The switch box of a vacuum pump stands on a flat pad on top of the motor, and the windings' terminals come up through its floor. Oil drips and dust must not creep in between box and pad. Design the seal for that joint; we use 3,000 a year.

The pad is 76 mm square with 6 mm corners, and its centre is the datum. Four M5 screws at ±30 mm both ways hold the box down. The opening in the box's floor is 44 mm square and centred. Through it pass a terminal board, 30 mm wide and 28 mm long, centred 6 mm forward, and two 11 mm earth bosses at ±13 mm across and 15 mm back.

The box's floor is plastic, only 2.5 mm thick, and stands 1 mm above the pad when screwed down. There is no pressure across the joint. The motor is warm in use, and the room is at 12 to 40 °C.

With no pressure to hold, this seal only has to fill the gap without bending a thin plastic floor. That calls for soft foam. It must be closed-cell nitrile foam, as open cells would soak up the oil and let it through. A hard sheet would need more force from the screws, and the 2.5 mm floor would bow between them.

The sheet is 1.5 mm thick and is squeezed by a third, to 1 mm, which takes up unevenness in floor and pad. It is cut with a steel-rule die.

The outline is that of the pad, 76 mm square with 6 mm corners. The 44 mm window matches the box's opening and clears the earth bosses by 1.5 mm at the back and the terminal board by 2 mm at the front. This leaves a band 16 mm wide all round. The 10.5 mm screw holes lie in its corners, with 2.75 mm of foam to the outer edges.

Each hole takes a plain M5 washer, 10 mm across and 1 mm thick, between pad and floor. With holes that only cleared the screws, nothing would stop these when the gap is down to 1 mm: tightened firmly, they would crush the foam round the holes and bend the floor after all. The four washers are laid in the gasket's holes before the box goes on.

Window and holes are centred, so the gasket fits in any of its four positions and either face up.

The model, in CadQuery:

```python
"""Base gasket."""

import cadquery as cq

SPONGE = 1.5
TERMINAL_Y, TERMINAL_WINDOW = -20, 44
BASE_SCREWS = [(x, TERMINAL_Y + y) for x in (-30, 30) for y in (-30, 30)]
MOTOR_PAD = 76


def gasket(thick, size, r, window, window_at, window_r, *hole_sets):
    sheet = cq.Workplane("XY").rect(*size).extrude(thick).edges("|Z").fillet(r)
    opening = (
        cq.Workplane("XY")
        .center(*window_at)
        .rect(*window)
        .extrude(thick)
        .edges("|Z")
        .fillet(window_r)
    )
    sheet = sheet.cut(opening)
    for places, d in hole_sets:
        sheet = sheet.cut(cq.Workplane("XY").pushPoints(places).circle(d / 2).extrude(thick))
    return sheet


BASE_GASKET = SPONGE, (MOTOR_PAD, MOTOR_PAD), 6, (TERMINAL_WINDOW, TERMINAL_WINDOW), (0, 0), 3, ([(x, y - TERMINAL_Y) for x, y in BASE_SCREWS], 10.5)  # each hole takes an M5 washer, which stops the floor 1 mm above the pad

result = gasket(*BASE_GASKET)
```
